- Inward shell of a toy robot's left leg. A leg bar inside carries the loads.
- Datum: hip axis in the leg's seam plane.
- Outer shell: meets it there. 2.3 mm screws come from outside at 19.3 ahead, 52.5 down and 10.8 behind, 22 down, through sockets 4.1 across, 0.8 deep. A 4.1 mm seat, 37 down, begins 1.5 outward.
- Leg bar: 3 thick on the seam, with a 5.05 hole 37 down; its flanges reach 6 inward. Its 9 mm square hub on the hip axis and a 5 mm post 8.6 down must pass inward.
- Link eye: 6.4 across, 12 ahead and 6 down, also passes inward. It swings 11.9° each way about the hip. The link's bar, 4.8 wide, runs from it down inside the shell to the foot, 2.5 to 5.5 inward.
- Foot: pivots 70 down; its flat top is 6.3 above that pivot. The leg swings 11.9° each way.
- Drive lever: down to 12, stay within 10.5 of the seam.
- Torso: its flank stands 5 inward of the seam at 7 up, and 9 inward at 6 down. The swinging shell must clear it.
- 100,000 a year.

As the bar takes the loads, this shell need only cover it and stay in place. It is ABS, injection moulded, with 1.6 walls and the mould opening square to the seam.

One stepped peg ties shell, bar and outer shell together. A 5.8 post meets the bar's web, a 4.9 part passes through its hole, and a 4 mm nose enters the outer shell by 3. Two further posts with 4 mm spigots take the screws, so no screw head shows on this side.

The window at the hip reaches from 17.3 ahead to 6.4 behind, and from 6.4 up to 12.6 down. At both ends of the swing it leaves about 1.1 round the link's eye.

The lower edge is stepped. Its middle reaches 59.9 down, to hide the ankle, and at full swing its corner clears the foot by 0.7, draft not counted. At 60.4 it would clear by only 0.2: play at the peg and the ankle pin takes 0.16 of it, and the rest would not cover moulding tolerances over a 70 mm leg, so the edge could rub on the foot. Farther ahead and behind, where the swing dips more, it ends at 58. The outer shell's designer is asked to raise its middle by 0.5, to 59.9 too, so that it clears the foot as well and the two edges stay level.

Half of a ribbed knee is moulded in relief.

The part in build123d (millimetres):

```python
"""Left leg inner."""

import math
from bisect import bisect
from functools import cache
from itertools import accumulate
from build123d import *

WALL = 1.6
DRAFT = 1
RIB_DRAFT = 0.7
BORE_DRAFT = 0.6
BEVEL, LEAD_IN = 0.7, 0.4  # on raised and sunk panels; on the bores and pins of the works
PIN_PLAY = 0.15
PILOT_D, SCREW_HOLE, POST_D, WELL_D, WELL_WALL = 1.9, 2.6, 4.8, 5, 1.2
SPIGOT_D, SPIGOT, SEAT = 4, 0.8, 2.4  # a post enters the other half, and the screw's head bears, this far beyond the parting
LEG_X = 33
CRANK_UP, CRANK_R = 17, 3.5
LINK = (-12, -6)  # the levelling link's pins, from hip and ankle (y, z)
STRIDE = math.degrees(math.atan(CRANK_R / CRANK_UP))  # the left leg stands this far forward, the right one back
LEG_ROWS = [(-61, -15, 22, -12.5, 10.5, 2.8), (-50, -21, 25, -13.5, 12, 2.7), (-38, -22, 27.5, -14, 12.7, 2.6), (-25, -18, 28, -13.5, 12.5, 2.6), (-14, -13, 25.5, -10.6, 10.7, 2.6),
            (-5, -10.5, 23.5, -7.5, 8.7, 2.7), (2, -8.8, 21.3, -5.3, 7.3, 2.7), (11, -7, 19.5, -4.1, 6.3, 2.6)]
LEG_END = [(-40, -58), (-19.5, -58), (-14, -59.9), (13, -59.9), (18.5, -58), (40, -58)]  # notched over the instep; the middle clears the foot by 0.7 at full swing
CALF = [(-61, -11, 14, -18.5, 5, 2.4), (-48, -16.5, 16, -21, 5, 2.4), (-18, -14, 15, -20, 5, 2.3)]
KNEE, KNEE_SIZE, KNEE_PROUD = (-30, -30.5), (23, 37), 0.9  # seen from the side
KNEE_RIBS, KNEE_RIB_H = [(11, -24), (5.5, -21.8), (0, -21), (-5.5, -21.8), (-11, -24)], 4  # height over its middle, and the y at which each ends
LEG_SCREWS, SHANK_PEG = [(-19.3, -52.5), (10.8, -22)], (0, -37)
LEG_WINDOW = [(6.4, 6.4, 5), (-8, 6.4, 3), (-17.3, 0, 3), (-17.3, -12.6, 4), (6.4, -12.6, 4)]
PIN_CHAMFER = 0.3
HIP_PIN_D = 4
HIP_PIN_L = 77
SHANK_HALF = 1.5
FRONT = Plane.XZ
SIDE = Plane.YZ
PROFILE = Plane((0, 0, 0), x_dir=(0, 0, 1), z_dir=(1, 0, 0))  # for rows up z, parted left from right
CUT = Mode.SUBTRACT
OVERRUN = 0.3


def tan(degrees):
    return math.tan(math.radians(degrees))


def polar(radius, degrees, centre=(0, 0)):
    return centre[0] + radius * math.cos(math.radians(degrees)), centre[1] + radius * math.sin(math.radians(degrees))


def rect(u0, u1, v0, v1, r=0):
    return [(u0, v0, r), (u1, v0, r), (u1, v1, r), (u0, v1, r)]


def contour(points, grow=0.0):
    """A closed wire through corners (u, v) or (u, v, radius), moved outward by grow."""
    at = [Vector(p[0], p[1]) for p in points]
    turn = math.copysign(1, sum(a.cross(b).Z for a, b in zip(at, at[1:] + at[:1])))
    corners = []
    for k, p in enumerate(at):
        a, b = (p - at[k - 1]).normalized(), (at[(k + 1) % len(at)] - p).normalized()
        p += Vector(a.Y + b.Y, -a.X - b.X) * (turn * grow / (1 + a.dot(b)))
        if len(points[k]) < 3 or not points[k][2]:
            corners.append((p,))
            continue
        r = max(points[k][2] + grow * math.copysign(1, turn * a.cross(b).Z), 0.1)
        half = math.acos(a.dot(b)) / 2
        corners.append((p - a * r * math.tan(half), p + (b - a).normalized() * r * (1 / math.cos(half) - 1), p + b * r * math.tan(half)))
    edges = []
    for this, following in zip(corners, corners[1:] + corners[:1]):
        if len(this) > 1:
            edges.append(Edge.make_three_point_arc(*this))
        edges.append(Edge.make_line(this[-1], following[0]))
    return Wire(edges)


def prism(at, points, start, end, draft=DRAFT, grow=0.0):
    """The outline drawn from start to end along the plane's normal; it narrows on the way, or widens if draft is negative."""
    first = at.offset(start) * contour(points, grow)
    if not draft:
        return Solid.extrude(Face(first), at.z_dir * (end - start))
    return Solid.make_loft([first, at.offset(end) * contour(points, grow - abs(end - start) * tan(draft))], ruled=True)


def peg(at, centre, d, start, end, draft=RIB_DRAFT):
    """A round prism, d across at its start."""
    base = Plane(at.from_local_coords((*centre, start)), x_dir=at.x_dir.rotate(Axis((0, 0, 0), at.z_dir), 37), z_dir=at.z_dir * math.copysign(1, end - start))
    high = abs(end - start)
    return Solid.make_cone(d / 2, d / 2 - high * tan(draft), high, base) if draft else Solid.make_cylinder(d / 2, high, base)


def oval(at, centre, wide, high, start, end, draft=DRAFT, flare=0.0):
    """An elliptic prism; its upper side flares out by this much more."""
    (u, v), less = centre, abs(end - start) * tan(draft)
    return Solid.make_loft([at * Pos(u, v + up, w) * Wire([Edge.make_ellipse(wide / 2 - d, high / 2 - d + up)]) for w, d, up in ((start, 0, 0), (end, less, flare / 2))], ruled=True)


def turned(at, profile, centre=(0, 0)):
    """A profile of (radius, height) corners, revolved about the plane's normal through centre."""
    return at * Pos(*centre) * Solid.revolve(Face(Plane.XZ * contour(profile)), 360, Axis.Z)


def lead_in(at, centre, d, mouth, way, size=LEAD_IN):
    """The chamfer at the mouth of a bore that opens toward way."""
    deep, over = mouth - way * (size + 0.1), mouth + way * 0.1
    return turned(at, [(0, deep), (d / 2 - 0.1, deep), (d / 2 + size + 0.1, over), (0, over)], centre)


def nosed(at, centre, d, start, end, draft=BORE_DRAFT):
    """A pin, d across at its start, with a chamfer on its end."""
    shoulder = end - math.copysign(LEAD_IN, end - start)
    r = d / 2 - abs(shoulder - start) * tan(draft)
    return turned(at, [(0, start), (d / 2, start), (r, shoulder), (r - LEAD_IN, end), (0, end)], centre)


def pin_seat(at, centre, d, floor, mouth):
    """A blind hole that closes on its pin toward the floor, with a chamfer at its mouth."""
    way = math.copysign(1, mouth - floor)
    return peg(at, centre, d - 0.03, floor, mouth + way * 0.1, -BORE_DRAFT) + lead_in(at, centre, d, mouth, way, PIN_CHAMFER)


def trim(at, points, side, wall=0.0):
    """What is cut from a half shell along an outline; the cut face has draft."""
    return prism(at, points, -side, 45 * side, -DRAFT, wall - tan(DRAFT))


def section(x, y0, y1, z0, z1, n, mid, slope, side, tilt):
    """The outline across X at x: y0 to y1 wide at height mid, z0 to z1 high. n: 2 an ellipse, 3 full, 6 nearly square.
    Both halves lean in from mid by slope, the draft; tilt leans the section itself, which gives an end face its draft."""
    y, half, edges = (y0 + y1) / 2, (y1 - y0) / 2, []
    for high, power in zip((z1 - mid, z0 - mid), n):
        lean, shear = min(slope * abs(high), 0.6 * half), tilt * high
        turns = [k * math.pi / 200 for k in range(201)]
        rise = [abs(math.sin(t)) ** (2 / power) if 0 < k < 200 else 0 for k, t in enumerate(turns)]
        fine = [(x + tilt * mid + shear * r, y + (half - lean * r) * math.copysign(abs(math.cos(t)) ** (2 / power), math.cos(t)), mid + high * r) for t, r in zip(turns, rise)]
        run = [0, *accumulate(math.dist(a, b) for a, b in zip(fine, fine[1:]))]
        spots = [(bisect(run, s := run[-1] * k / 12) - 1, s) for k in range(1, 12)]
        points = [Vector(fine[0]), *(Vector(fine[i]) + (Vector(fine[i + 1]) - Vector(fine[i])) * ((s - run[i]) / (run[i + 1] - run[i])) for i, s in spots), Vector(fine[-1])]
        ways = [Vector(way * shear, -lean, way * high).normalized() * (run[-1] / 12) for way in (1, -1)]
        edges.append(Edge.make_spline(points, ways, parameters=list(range(13)), scale=False))
    return Wire([edges[side < 0], Edge.make_line((x + tilt * mid, y0, mid), (x + tilt * mid, y1, mid))] if side else edges)


def rounded(s, depth, how):
    """Rows that close the end s over depth: a "dome", or "flat" with an edge of that radius."""
    x, y0, y1, z0, z1, n = s
    y, out = (y0 + y1) / 2, []
    for f in (0.12, 0.2, 0.3, 0.4, 0.5, 0.6, 0.7, 0.8, 0.87, 0.93, 0.97, 0.99, 1):
        size, edge = (f, 0) if how == "dome" else (1, abs(depth) * (1 - f))
        out.append((x + depth * (1 - math.sqrt(1 - f * f)), y + (y0 - y) * size + edge, y + (y1 - y) * size - edge, z0 * size + edge, z1 * size - edge, n))
    return out


def even(rows, count):
    """Rows at even steps, on curves that pass through the given ones and never overshoot them."""
    flat = [(*r[:5], *(r[5] if isinstance(r[5], tuple) else (r[5], r[5]))) for r in rows]
    steps = [math.hypot(b[0] - a[0], max(abs(v - u) for u, v in zip(a[1:5], b[1:5]))) for a, b in zip(flat, flat[1:])]
    rates = [[(v - u) / h for u, v in zip(a, b)] for a, b, h in zip(flat, flat[1:], steps)]
    slopes = [rates[0], *([2 * p * q / (p + q) if p * q > 0 else 0 for p, q in zip(a, b)] for a, b in zip(rates, rates[1:])), rates[-1]]
    out = []
    for i in range(count):
        s, k = i * sum(steps) / (count - 1), 0
        while k < len(steps) - 1 and s > steps[k]:
            s, k = s - steps[k], k + 1
        t, h = s / steps[k], steps[k]
        r = [(1 + 2 * t) * (1 - t) ** 2 * a + t * (1 - t) ** 2 * h * p + t * t * (3 - 2 * t) * b + t * t * (t - 1) * h * q for a, b, p, q in zip(flat[k], flat[k + 1], slopes[k], slopes[k + 1])]
        out.append((*r[:5], (r[5], r[6])))
    return out


def body(rows, at, side=0, wall=0.0, start=None, end=None, count=20):
    """A smooth solid along X through rows (x, y0, y1, z0, z1, n), parted at z = 0; side 1 or -1 gives one half.
    start, end: (depth, "dome" or "flat") closes that end; None cuts it square, to be trimmed.
    With wall: the room inside, which runs past the parting. A negative wall gives a skin that much further out."""
    if wall:
        near = lambda k: (rows[max(k - 1, 0)], rows[min(k + 1, len(rows) - 1)])
        level = lambda k: (k == 0 and start or k == len(rows) - 1 and end)
        slope = lambda k, i: 0 if level(k) else (near(k)[1][i] - near(k)[0][i]) / (near(k)[1][0] - near(k)[0][0])
        rows = [(r[0], *(r[i] + wall * math.hypot(1, slope(k, i)) * (1 if i % 2 else -1) for i in range(1, 5)), r[5]) for k, r in enumerate(rows)]
    for way, how in ((1, start), (-1, end)):
        first, rest = (rows[0], rows[1:]) if way > 0 else (rows[-1], rows[-2::-1])
        first = (first[0] + way * wall * bool(how), *first[1:])
        rows = [*(rounded(first, way * max(how[0] - wall, 1), how[1]) if how else [first]), *rest][::way]
    rows, wires = even(rows, count), []
    for k, r in enumerate(rows):
        a, b = rows[max(k - 1, 0)], rows[min(k + 1, count - 1)]
        steep = min(math.hypot(1, max(abs(b[1] - a[1]), abs(b[2] - a[2])) / (b[0] - a[0])), 4)
        tilt = sum(way * max(1 - abs(r[0] - last[0]) / 12, 0) ** 2 for way, last, how in ((1, rows[0], start), (-1, rows[-1], end)) if how and how[1] == "flat")
        wires.append(at * section(*r, -side * OVERRUN * bool(wall), tan(1.5) * steep, side, side * tilt * tan(DRAFT)))
    return Solid.make_loft(wires)


def bevelled(patch, side, edge, across="Y"):
    """The patch with the rim of its foremost (1) or hindmost (-1) face broken, except along the seam, which lies across this axis."""
    if not edge:
        return patch
    face = min(patch.faces(), key=lambda f: side * f.normal_at().Y)
    return patch.chamfer(edge, None, face.edges().filter_by(lambda e: abs((e @ 0.5).X if across == "X" else (e @ 0.5).Y) > 0.5))


def relief(skin, *prisms, edge=0.0, side=1, across="Y"):
    """The patches of a skin that these prisms pick out."""
    return [bevelled(s, side, edge, across) for p in prisms for s in (skin & p).solids()]


def bosses(at, centres, way, side, reach=45, inset=0.0):
    """On the screws' side, tubes round the sunk heads; on the other, the posts that they bite into."""
    if side == way:
        return [peg(at, c, WELL_D + 2 * (WELL_WALL - inset), way * 2.5 * inset, way * reach, -RIB_DRAFT) for c in centres]
    return [peg(at, c, POST_D, 0, side * reach, -RIB_DRAFT) for c in centres]


def spigots(at, centres, way, side):
    """Each post ends in a spigot that locates it in the other half."""
    return [peg(at, c, SPIGOT_D, side * 0.3, way * (SPIGOT - 0.1), 6) for c in centres if side != way]


def screw_holes(at, centres, way, side, reach=45, depth=7):
    socket, hole, head, pilot = SPIGOT_D / 2 + 0.05, SCREW_HOLE / 2, WELL_D / 2, PILOT_D / 2
    if side == way:
        profile = [(0, -0.2), (socket + 0.3, -0.2), (socket, 0.3), (socket, SPIGOT), (hole, SPIGOT), (hole, SEAT), (head, SEAT), (head + reach * tan(BORE_DRAFT), reach), (0, reach)]
    else:
        profile = [(0, SPIGOT), (pilot + 0.2, SPIGOT), (pilot, SPIGOT - 0.4), (pilot - depth * tan(BORE_DRAFT), -depth), (0, -depth)]
    return [turned(at, [(r, way * w) for r, w in profile], c) for c in centres]


def rib(points, side, start=0.0, reach=45, at=FRONT):
    """A rib that runs from start to the shell's wall, thickening on its way."""
    return prism(at, points, side * start, side * reach, -RIB_DRAFT)


CALF_PAD, CALF_PAD_SIZE, CALF_PAD_TILT = (15.6, 4, -44), (21, 26), 7
HIP_DISC, HIP_DISC_D, HIP_DISC_TILT = (10.4, -6.5, -3.5), 12.5, -12


def pad_plane(centre, tilt):
    return Plane(Location(centre, (0, tilt, 0)) * SIDE.location)


@cache
def leg_loft(side, wall=0.0):
    return body(LEG_ROWS, PROFILE, side, wall, None, (6, "dome"), count=22)


def leg_cut(side):
    return trim(SIDE, [*LEG_END, (40, -80), (-40, -80)], side)


@cache
def leg_skin(side, wall=0.0):
    if side < 0:
        return leg_loft(side, wall) + body(CALF, PROFILE, side, wall, None, (24, "dome"), count=14)
    wide, high = CALF_PAD_SIZE
    calf = oval(pad_plane(CALF_PAD, CALF_PAD_TILT), (0, 0.8 * wall), wide + 5 - 2 * wall, high + 5 - 3.6 * wall, -wall, -13, -8, 10 - wall / 2)
    hip = peg(pad_plane(HIP_DISC, HIP_DISC_TILT), (0, 0), HIP_DISC_D + 5 - 2 * wall, -wall, -5, -18)
    return leg_loft(side, wall) + calf + hip


def knee(side):
    """A ribbed oval, which the seam runs through."""
    y, z = KNEE
    ribs = [prism(SIDE, rect(y - 4, end, z + up - KNEE_RIB_H / 2, z + up + KNEE_RIB_H / 2, 1.6), 0, side * 16) for up, end in KNEE_RIBS]
    cap = relief(leg_loft(side, -KNEE_PROUD), oval(SIDE, KNEE, *KNEE_SIZE, 0, side * 16), edge=BEVEL, across="X")
    return [*cap, *relief(leg_loft(side, -KNEE_PROUD - 0.8), *ribs, edge=0.5, across="X")]


def leg_bosses():
    """A ribbed oval on the calf, and a ringed disc on the hip."""
    calf, r = pad_plane(CALF_PAD, CALF_PAD_TILT), HIP_DISC_D / 2
    ribs = [prism(calf, rect(-w, w, d - 1, d + 1, 0.9), 0.8, 1.9, 15) for d, w in ((-7.8, 6), (-2.6, 8.4), (2.6, 8.4), (7.8, 6))]
    disc = turned(pad_plane(HIP_DISC, HIP_DISC_TILT), [(0, -0.4), (r + 0.1, -0.4), (r - 0.4, 1, 0.8), (3.6, 1.4), (3.3, 0.8), (2.5, 0.8), (2.2, 1.4), (0, 1.5)])
    return [oval(calf, (0, 0), *CALF_PAD_SIZE, -0.4, 1.1, 15), *ribs, disc]


def leg_window():
    return prism(SIDE, LEG_WINDOW, -0.8, -16, -DRAFT)


@cache
def leg_half(side):
    pin_end, reach, bearing = HIP_PIN_L / 2 - LEG_X + 0.3, math.hypot(*LINK), math.degrees(math.atan2(LINK[1], LINK[0]))
    keeper = [polar(reach + r, bearing + a * (STRIDE + 5)) for r, a in ((-0.4, -1), (0.7, -1), (0.7, 1), (-0.4, 1))]  # it keeps the link on its pin over the whole stride
    with BuildPart() as room:
        add(leg_skin(side, WALL))
        add(bosses(SIDE, LEG_SCREWS, 1, side), mode=CUT)
        if side > 0:
            add([peg(SIDE, SHANK_PEG, SPIGOT_D + 2.6, SHANK_HALF, 30, -RIB_DRAFT), peg(SIDE, (0, 0), HIP_PIN_D + 3, SHANK_HALF + 2.1, 20, -RIB_DRAFT), rib(keeper, side, pin_end - 1.2, at=SIDE)], mode=CUT)
        else:
            add(peg(SIDE, SHANK_PEG, POST_D + 1, -SHANK_HALF, -30, -RIB_DRAFT), mode=CUT)
    with BuildPart() as shell:
        add(leg_skin(side))
        add(knee(side))
        if side > 0:
            add(leg_bosses())
        add(room.part, mode=CUT)
        add(leg_cut(side), mode=CUT)
        if side > 0:
            add([peg(SIDE, (0, 0), HIP_PIN_D + PIN_PLAY, 0, pin_end, 0), lead_in(SIDE, (0, 0), HIP_PIN_D + PIN_PLAY, SHANK_HALF + 2.1, -1), pin_seat(SIDE, SHANK_PEG, SPIGOT_D - 0.1, 13, SHANK_HALF)], mode=CUT)
        else:
            add([*spigots(SIDE, LEG_SCREWS, 1, side), peg(SIDE, SHANK_PEG, POST_D + 0.1, -SHANK_HALF - 1, SHANK_HALF), nosed(SIDE, SHANK_PEG, SPIGOT_D, SHANK_HALF - 0.5, SHANK_HALF + 3)])
            add([leg_window(), peg(SIDE, SHANK_PEG, PILOT_D, SHANK_HALF + 3.1, -15.5, BORE_DRAFT)], mode=CUT)
        add(screw_holes(SIDE, LEG_SCREWS, 1, side, depth=6.4), mode=CUT)
    return shell.part


result = leg_half(-1)
```
